We need an upright bar for the side of a vacuum oven's chamber, just behind its mouth. Through it the chamber is held to the cabinet's front.

Datum: the bar's mid-height, on the chamber's outer wall, with u outward and v up. The bar is welded to that wall, which is 316L stainless, and, at v ±158, to the ends of the top and bottom bars, which will take your section. M4 shoulder screws come in from the front at u 20, v ±120, each through an insulating disc of 16 mm diameter that sits on your face. A locating pin with a 6 mm spigot is welded in at u 20, v 0. It carries 160 N downward, 6.6 mm in front of the bar.

A soft 6 mm blanket lies in front of the bar from u 9 outward. Beside the bar, insulation starts at u 40, and heaters start 13.8 mm behind the front face. The chamber reaches 250 °C. 1,600 a year.

I cut a plain bar from 4 mm 316L by laser; it welds to the chamber without a change of alloy and expands with it.

- Length is 316 mm, to fill the space between the two neighbouring bars for butt welds.
- Width is 30 mm. The insulating discs reach u 28, so they sit fully on the bar, and 10 mm stays free before the insulation beside it.
- Thickness is 4 mm. An M4 thread gets 4 / 0.7 = 5.7 turns, so no nuts are needed behind the hot flange.

The two screw holes, drawn at 4 mm, are tapped M4, and the pin's hole is 6.2 mm, which lets the spigot drop in before welding. The pin's load bends the bar about its mid-thickness with 160 × (6.6 + 2) = 1,376 N mm. Across the hole, (30 − 6.2) × 4² / 6 = 63 mm³ is left, so the stress is at most 22 MPa even without help from the wall.

The model, in FreeCAD:

```python
"""Side flange. Butt welded between the ends of the top and bottom bars; if the chamber comes out taller than drawn, these joints open to a root gap.

The origin lies on the chamber's axis, level with the bar's rear face: x = u + 212.5, y = v, and z points to the front.
"""

import FreeCAD as App
import Part
from FreeCAD import Vector

WELD_PLAY = 0.2
CHAMBER_W = 419
CHAMBER_H = 356
WALL = 3
CORNER_R = 20
OUT_W, OUT_H, OUT_R = CHAMBER_W + 2 * WALL, CHAMBER_H + 2 * WALL, CORNER_R + WALL
FLANGE_W = 30
FLANGE_T = 4
FLANGE_SCREW_D = 4
FLANGE_SCREW_OUT = 20
FLANGE_PITCH = (150, 120)
LOCATOR_SPIGOT_D = 6
FLANGE_X = OUT_W / 2 + FLANGE_SCREW_OUT
SIDE_FLANGE_SCREWS = [(FLANGE_X, s * FLANGE_PITCH[1]) for s in (-1, 1)]

length = OUT_H - 2 * OUT_R
flange = Part.makeBox(FLANGE_W, length, FLANGE_T, Vector(OUT_W / 2, -length / 2, 0))
holes = [Part.makeCylinder(FLANGE_SCREW_D / 2, FLANGE_T, Vector(x, y, 0)) for x, y in SIDE_FLANGE_SCREWS]
holes.append(Part.makeCylinder((LOCATOR_SPIGOT_D + WELD_PLAY) / 2, FLANGE_T, Vector(FLANGE_X, 0, 0)))

result = flange.cut(holes)
Part.show(result)
```
